- Soft bumper along the front edge of a mower's cutting deck; eight sit in two groups, of three and five, 104 mm apart within each.
- Datum: the M6 screw's axis and the top of the deck's steel lip.
- The lip is 2.5 mm thick and ends 15 mm ahead of the screw. The deck turns upward 16 mm behind it. Sideways the lip ends 40 mm outboard of the outermost screw on each side.
- A steel strip, 22 mm wide and centred on the screws, clamps the row from above.
- At the lowest cut the ground is 19.5 mm below the datum.
- Load: 650 N rearward on each, when the machine pushes a flat obstacle with its full 5.2 kN.
- It must cover the lip's sharp edge and give way to stones.
- Sun, wet grass, petrol splashes; 2400 a year.

Natural rubber takes knocks and abrasion well, though petrol splashes should be wiped off. Sun and ozone crack it when it is plain, so the mix needs carbon black and an antiozonant. With 2400 a year, all alike, a two-part mould is justified.

The foot is 8 mm thick and lies on the lip under the strip. Ahead of the lip the section steps down to 10 mm below the datum, so it hides the edge and still clears the ground by 9.5 mm. A push of 650 N then bears on the lip's edge: over 103 × 2.5 mm that is 2.5 MPa. The outermost pad on each side overhangs the lip's end by 11.5 mm, so it bears on 91.5 × 2.5 mm, at 2.8 MPa.

From there a floor 7 mm thick runs forward to an upright rim, 18 mm above the datum, which can bend back over a stone. Two ribs, each 32 mm wide, stand 7 mm proud of the nose, and a 5 mm web stiffens each end.

Rim and ribs narrow upward, so the pad leaves a mould that parts along its underside. The width is 103 mm, which leaves 1 mm between neighbours.

CAD program (CadQuery, mm):

```python
"""Pad."""

import cadquery as cq

SIDES = (-1, 1)  # the machine's right, then its left
CLEAR = {3: 3.4, 4: 4.5, 5: 5.5, 6: 6.6, 8: 9, 10: 11, 12: 13}  # clearance holes
LIP_Y = -672
PAD_W = 103
PAD_PITCH = 104
PAD_T = 8
PAD_SCREW_Y = -657

PAD_NOSE, PAD_DROP, PAD_RIM = -40, -10, 18
PAD_STEP = LIP_Y - PAD_SCREW_Y - 1

pad = (
    cq.Workplane("YZ")
    .polyline([(14, 0), (14, PAD_T), (PAD_STEP - 5, PAD_T), (PAD_STEP - 7, PAD_DROP + 7), (PAD_NOSE + 8, PAD_DROP + 7), (PAD_NOSE + 7, PAD_RIM), (PAD_NOSE + 1, PAD_RIM),
               (PAD_NOSE, PAD_DROP), (PAD_STEP - 1, PAD_DROP), (PAD_STEP, 0)])
    .close()
    .extrude(PAD_W / 2, both=True)
)

for x in (-PAD_PITCH / 4, PAD_PITCH / 4):  # ribs on the nose
    rib = (
        cq.Workplane("YZ", origin=(x, 0, 0))
        .polyline([(PAD_NOSE + 3, PAD_DROP), (PAD_NOSE + 3, PAD_RIM - 3), (PAD_NOSE - 3, PAD_RIM - 5), (PAD_NOSE - 7, PAD_DROP)])
        .close()
        .extrude(16, both=True)
    )
    pad = pad.union(rib)

webs = (  # end webs
    cq.Workplane("XY", origin=(0, 0, PAD_DROP + 5))
    .pushPoints([(s * (PAD_W / 2 - 2.5), (PAD_NOSE + PAD_STEP) / 2 + 1) for s in SIDES])
    .box(5, 16, PAD_T - PAD_DROP - 5, centered=(True, True, False))
)
pad = pad.union(webs)

pad = pad.cut(cq.Workplane("XY").circle(CLEAR[6] / 2).extrude(PAD_T))

result = pad
```
